This fitting joins a landing leg to the floor of a 50 kg spraying drone, at the front left and rear right corners. That makes 4,000 a year.

Put the datum where the leg's axis meets the underside of the floor, with z up. The leg is a 20 mm aluminium tube that runs down along (−0.200, 0.443, −0.874), 29° off the vertical. It begins 12 mm down that line and must come out for replacement.

The floor is 3 mm plate. Above it a corner block has M5 threads at x, y = (9.4, 26.1) and (−23.1, −6.4) mm. At (16.8, −13.8) the floor has a plain 5.5 mm hole that can take a nut.

Standing, each leg bears 123 N; count on twice that in a firm landing, with the foot well outside the socket. The part gets wet with fertiliser and is hosed down.

A skewed tube on a flat floor asks for a barrel and a flange in one piece, and at 4,000 a year that is a die casting. I use A380, painted black.

The barrel follows the leg for 42 mm and is about 28 mm across. The tube sits in its last 30 mm, against a shoulder 12 mm down the axis. The seat opens from 20.1 to 20.7 mm, so the core draws out along the leg. The flange's edges slope by 32°, a little more than the leg's 29°, so they leave the die in that direction as well.

The flange is 4 mm thick and its top is machined flat, for which the casting has 0.4 mm of stock. Two of its three 5.5 mm holes reach the block's threads, and the third takes a bolt through the floor. A 4.2 mm cross hole, 30 mm down the axis, lets one M4 bolt hold the tube.

The flange round the single bolt is the place to watch in a drop test.

The part in CadQuery (millimetres):

```python
"""Leg socket B."""

import math
import cadquery as cq

ARM_Z = 472  # arm axes above the ground
PLATE_T = 3
BEAM_H = 60
FLOOR_Z = ARM_Z - BEAM_H / 2 - PLATE_T
BLOCK_R = 251
BLOCK_L = 58
BLOCK_END = 11
BLOCK_KEYS = (-(BLOCK_L - BLOCK_END) / 2, (BLOCK_L - BLOCK_END) / 2)
BLOCK_SCREWS = [(x, y) for x in BLOCK_KEYS for y in (23, -23)]
LEG_TOP, SKID = (154, 151), (250, 364)  # x and y of a leg at the frame and where it would meet the ground tube's axis
LEG_D = 20
LEG_START = 12
LEG_BOLT = 30
FOAM_D = 38
SKID_Z = FOAM_D / 2
SOCKET_T, SOCKET_D, SOCKET_L, SOCKET_BOLT_R, SOCKET_STOCK = 4, 28, 42, 194, 0.4  # leg socket
SOCKET_FLANGE = [(184, 8), (222, 33), (238, 33)]  # half its outline, along and across the arm
SIDES = (1, -1)


def diagonal(r, across=0):
    """x and y of a point of the rear left corner: r along the arm, across to its left."""
    return (r - across) * math.sqrt(0.5), (r + across) * math.sqrt(0.5)


SOCKET_BOLT = diagonal(SOCKET_BOLT_R)

hand = -1


def from_leg(points):
    """Points of the rear left corner, relative to the top of the leg and mirrored for the hand."""
    return [(hand * (x - LEG_TOP[0]), y - LEG_TOP[1]) for x, y in points]


# The leg's direction, downward, and that of its cross bolt
way = cq.Vector(hand * (SKID[0] - LEG_TOP[0]), SKID[1] - LEG_TOP[1], SKID_Z - FLOOR_Z).normalized()
across = way.cross(cq.Vector(0, -1, 0)).normalized()


def turned(points):
    """A solid of revolution about the leg's axis, from its (radius, distance along the leg) section."""
    section = cq.Plane(origin=(0, 0, 0), xDir=across, normal=across.cross(way))
    return cq.Workplane(section).polyline(points).close().revolve(360, (0, 0, 0), (0, 1, 0))


r, seat_r = SOCKET_D / 2, LEG_D / 2 + 0.05
corners = from_leg([diagonal(x, side * y) for side in SIDES for x, y in SOCKET_FLANGE[::side]])
screws = from_leg([*[diagonal(BLOCK_R + x, y) for x, y in BLOCK_SCREWS[:2]], SOCKET_BOLT])

flange = (
    cq.Workplane("XY", origin=(0, 0, SOCKET_STOCK))
    .placeSketch(cq.Sketch().polygon([*corners, corners[0]]).vertices().fillet(6))
    .extrude(-SOCKET_T - SOCKET_STOCK, taper=32)
)
socket = turned([(0, -12), (r + 0.6, -12), (r - 0.35, SOCKET_L), (0, SOCKET_L)])
seat = turned([(0, -14), (7.6, -14), (8.1, LEG_START), (seat_r, LEG_START), (seat_r + 0.3, SOCKET_L), (0, SOCKET_L)])
above = cq.Workplane("XY").box(200, 200, 50, centered=(True, True, False))

screw_holes = cq.Workplane("XY").pushPoints(screws).circle(5.5 / 2).extrude(-(SOCKET_T + 0.5))
bolt_hole = (
    cq.Workplane(cq.Plane(origin=way * LEG_BOLT, xDir=way, normal=across))
    .circle(4.2 / 2)
    .extrude(SOCKET_D / 2 + 1, both=True)
)

result = socket.union(flange).cut(seat).cut(above).cut(screw_holes).cut(bolt_hole)
```
